Two opposed latches clamp a chip in a burn-in socket; this is the right-hand one. Its cover pin moves and a second pin stays fixed. Datum: board face below the chip's centre, x outward, z up, mm, with the chip clamped.

- Cover pin: Ø1 at (13.65, 8.9), pulled up with 6.9 N. It travels 3.3 down to open and 0.6 up when the socket is empty.
- Fixed shaft: Ø1 at (10.5, 6.5), pushed in last, through the latch.
- Both pins lie in Ø1.04 bores, in the cover and the base, so under load each can shift by 0.02.
- Chip: 3 square, top at z 6.55. Press it near its centre with at least 2.9 N at a friction of 0.3. Opened, stay beyond x 2.
- Side room: 1.2 inside x 2.7, widening to 2.2 at x 4.5; 4.2 beyond x 9.3. The top slot it opens through is 2.4 wide.
- Cover's end wall: x 15.3.
- Up to 150 °C. Make 40,000 a year.

A plain lever on the fixed shaft would turn 6.9 N into only 6.9 × 3.15 / 9.45 = 2.3 N at the chip. So the latch hangs on the cover pin, and a slot sloping at 54° rides on the shaft and wedges the nose down. Without friction that gives 7.2 N; at a friction of 0.3 about 3.6 N is expected.

The slot is closed, so the same pin also drives the latch open, by about 50°. Slot and pivot bore are 1.12 mm wide, placed so that their loaded flanks touch the pins when shut. Chamfered mouths help the pins in. A spur on the heel meets the cover's end wall, so the latch hangs ready for its shaft.

The body is 4 mm wide and tapers to a 1 mm finger that fits the narrow gap. Behind the flat nose the stress may reach 40 MPa, so creep at 150 °C needs testing.

PEI is injection-moulded along the bore, with the gate away from the nose.

The model, in CadQuery:

```python
"""Latch. The right latch, shut on the chip."""

from math import cos, radians, sin
import cadquery as cq

HEIGHT = 17.2
PLAY = 0.1  # a side, between mouldings
CHIP_T = 0.75
PIN_D = 1
PIN_BORE = 1.04
PIN_PLAY = 0.12
SHAFT_Z = 6.5
SHAFT_X = 10.5
CRANK = 3.15
CRANK_H = 2.4
DRIVE_X, DRIVE_Z = SHAFT_X + CRANK, SHAFT_Z + CRANK_H
SEAT_Z = 5.8
LATCH_W, HEEL_R, SPUR_H, THROAT_X, THROAT_H = 4, 1.5, 2.2, 7.4, 0.3
BELLY, BACK = (10, 4.5), (3.8, 9.7)  # corners of the outline: x, height
CAM_ANGLE, CAM_SHUT, CAM_OPEN, CAM_LEAD = 54, 0.55, 1.15, 0.2
NOSE_X, NOSE_L, NOSE_H, NOSE_R, NOSE_W, FINGER_L, TAPER_L = 0.8, 0.5, 0.45, 0.15, 1, 3.2, 3.5
CAM = cq.Vector(cos(radians(CAM_ANGLE)), sin(radians(CAM_ANGLE)))


def side():
    """The latch's side at +y; extrusions run towards -y."""
    return cq.Workplane("XZ", origin=(0, LATCH_W / 2, 0))


def rounded(outline):
    """A plate of the latch's width within corners (x, height, radius)."""
    plate = side().polyline([(x, z) for x, z, _ in outline]).close().extrude(LATCH_W)
    for x, z, r in outline:
        if r:
            plate = plate.edges("|Y").edges(cq.selectors.NearestToPointSelector((x, 0, z))).fillet(r)
    return plate


sole_x, sole_z, root_x = NOSE_X + NOSE_L, SEAT_Z + CHIP_T, NOSE_X + FINGER_L
under_z = sole_z + THROAT_H
slack = cq.Vector(CAM.y, -CAM.x) * ((PIN_PLAY + PIN_BORE - PIN_D) / 2)

# Flat nose, finger, belly and heel; the spur meets the cover's end wall, so that the latch hangs ready for its shaft
latch = rounded([
    (NOSE_X, sole_z, NOSE_R), (sole_x, sole_z, NOSE_R), (sole_x + PLAY, under_z, NOSE_R),
    (THROAT_X, under_z, HEEL_R), (*BELLY, HEEL_R),
    (DRIVE_X + HEEL_R - NOSE_R, DRIVE_Z - SPUR_H, NOSE_R), (DRIVE_X + HEEL_R, DRIVE_Z, 0),
    (DRIVE_X, DRIVE_Z + HEEL_R, 0), (*BACK, HEEL_R), (NOSE_X, sole_z + NOSE_H, NOSE_R),
])
latch = latch.union(side().moveTo(DRIVE_X, DRIVE_Z).circle(HEEL_R).extrude(LATCH_W))

# The arm narrows to a finger that enters the 1.2 wide gap beside the chip
flank = (
    cq.Workplane("XY")
    .polyline([(0, NOSE_W / 2), (root_x, NOSE_W / 2), (root_x + TAPER_L, LATCH_W / 2), (0, LATCH_W)])
    .close()
    .extrude(HEIGHT)
)
latch = latch.cut(flank).cut(flank.mirror("XZ"))

# Pivot bore and closed cam slot with lead-ins; they lie so that their loaded flanks touch the pins
pivot = cq.Vector(DRIVE_X, DRIVE_Z) + slack
cam = cq.Vector(SHAFT_X, SHAFT_Z) - slack + CAM * ((CAM_OPEN - CAM_SHUT) / 2)
bore_d = PIN_D + PIN_PLAY
latch = latch.cut(side().moveTo(pivot.x, pivot.y).circle(bore_d / 2).extrude(LATCH_W))
latch = latch.cut(
    side().moveTo(cam.x, cam.y).slot2D(CAM_OPEN + CAM_SHUT + bore_d, bore_d, CAM_ANGLE).extrude(LATCH_W)
)
mouths = [wire for face in latch.faces("|Y").vals() for wire in face.innerWires()]
latch = latch.newObject([edge for wire in mouths for edge in wire.Edges()]).chamfer(CAM_LEAD)

result = latch
```
